Needed: the fixed half of a concealed door hinge, three to a door and two doors to a cabinet, so 1,200 a year.

Datum is the pivot axis, a vertical 6 mm pin. The steel post that carries the leaf has its inner side face 32.5 mm inboard and its front face 13.5 mm behind, with a 7.5 mm radius on the corner between them. A corner cover stands 12 mm behind the axis, from 21 mm inboard outward. With the door shut, its inner face is 7 mm ahead of the axis. Its edge flange is 7.5 mm outboard and ends 5 mm behind the axis.

The door turns to 110 degrees, where a separate stay stops it. Nothing may touch before 115. A door weighs 50 kg, and until the three hinges share it, one leaf may carry all of it. The door's lug rests on the leaf's top through a thin washer.

The leaf has to come from the side of the post, round the front of the cover, and out to the pivot. That makes it a gooseneck: a 16 mm wide leg that reaches 41.5 mm past the post's front face, and an arm across to the pin. The post's rounded corner takes the first 7.5 mm, so 34 mm of the leg lies flat on the inner face for welding.

At 115 degrees the corner of the door's flange swings to 4.7 mm behind the axis, so the arm's back is set there. Its front is at 6 mm, 1 mm clear of the shut door.

It is 12 mm S235 plate. With 500 N at the pin, the arm bends at 32.5 mm: 16.3 N·m over 257 mm³ is 63 MPa. A 6 mm plate would see four times that, above its yield.

The outline is laser-cut. The 6.3 mm pin hole is drilled, being much smaller than the plate is thick. Leaves are tumbled, welded on, and powder-coated with the frame.

CAD program (CadQuery, mm):

```python
"""Hinge leaf. Gooseneck on the post. The stay stops the door before its edge reaches the back of the arm."""

import cadquery as cq
from math import cos, radians, sin, sqrt

WIDTH = 940
DEPTH = 1500
SHEET = 1.5
TUBE_W = 40
TUBE_X = WIDTH / 2 - SHEET - TUBE_W / 2
INNER_X = TUBE_X - TUBE_W / 2
DOOR_T = 13.5
DOOR_Y = DEPTH / 2 - SHEET
PIVOT_X = 461
PIVOT_Y = -740
LEAF_T = 12
HINGE_FREE = 115
PIN_HOLE = 6.3
EYE_R = 6

flange_x, flange_y, turn = WIDTH / 2 - SHEET - PIVOT_X, DOOR_T - DOOR_Y - PIVOT_Y, radians(HINGE_FREE)
back, root = round(flange_x * sin(turn) + flange_y * cos(turn), 1), INNER_X - PIVOT_X

result = (
    cq.Workplane("XY")
    .moveTo(0, -EYE_R)
    .threePointArc((EYE_R, 0), (-sqrt(EYE_R**2 - back**2), back))
    .lineTo(root, back)
    .lineTo(root, 55)
    .lineTo(root - 16, 55)
    .lineTo(root - 16, -EYE_R)
    .close()
    .extrude(LEAF_T)
    .edges(
        cq.selectors.NearestToPointSelector((root, back, LEAF_T / 2))
        + cq.selectors.NearestToPointSelector((root - 16, -EYE_R, LEAF_T / 2))
    )
    .fillet(5)
    .faces(">Z")
    .workplane(origin=(0, 0, 0))
    .hole(PIN_HOLE)
)
```
